In a welding robot the torch cable runs forward from the wire feeder through a hollow, turning forearm joint. Motor wires share that passage and twist with the joint, up to 190° each way. Something fixed must keep the two apart.

Measure from the bottom of the feeder's socket, which is 30.2 mm across, 34 mm deep, and has an M5 clamping screw from the side. The socket lies on the joint's axis. The passage is 52 mm wide at its narrowest and opens into the forearm 205 mm ahead. The cable needs at least 24 mm, slides a little at every move, and is at welding voltage, as is the feeder; the joint is earthed. Make it cheap to replace. 300 a year.

A plain tube answers all of this: a still wall between a sliding cable and twisting wires. Acetal lets both slide, wears slowly and insulates the live feeder from the earthed joint. A metal tube would carry the welding voltage into the passage.

The outside is 30 mm, to slip into the feeder's socket. A 2 mm wall leaves a 26 mm bore for the cable, and 11 mm remain all round for the motor wires. The tube is 205 mm long: it starts at the bottom of the socket and ends where the forearm opens, so the wires are guarded along the whole passage.

It has no holes or steps, since the feeder's screw simply grips it. It is therefore sawn from stock tube and rounded at one end, which faces forward, and a worn one is released by loosening that screw.

At the front end the live cable slides over the inner edge and the motor wires twist over the outer one, and on edges left square from the saw both would chafe. Both edges of that end are therefore rounded to 0.8 mm, which leaves 0.4 mm of the 2 mm wall flat between them.

The part in OpenSCAD (millimetres):

```openscad
// Guide tube. z runs forward along the joint's axis; the bottom of the feeder's socket lies at z = -5.

$fn = 96;

GUIDE_D = 30;
GUIDE_WALL = 2;
GUIDE_X = [-5, 200];
GUIDE_ROUND = 0.8;  // on both edges of the front end, where cable and wires rub

// The wall's section: square at the back end, rounded at the front.
module wall() {
    length = GUIDE_X[1] - GUIDE_X[0];
    translate([GUIDE_D / 2 - GUIDE_WALL, GUIDE_X[0]]) {
        square([GUIDE_WALL, length - GUIDE_ROUND]);
        hull()
            for (x = [GUIDE_ROUND, GUIDE_WALL - GUIDE_ROUND])
                translate([x, length - GUIDE_ROUND])
                    circle(GUIDE_ROUND);
    }
}

rotate_extrude()
    wall();
```
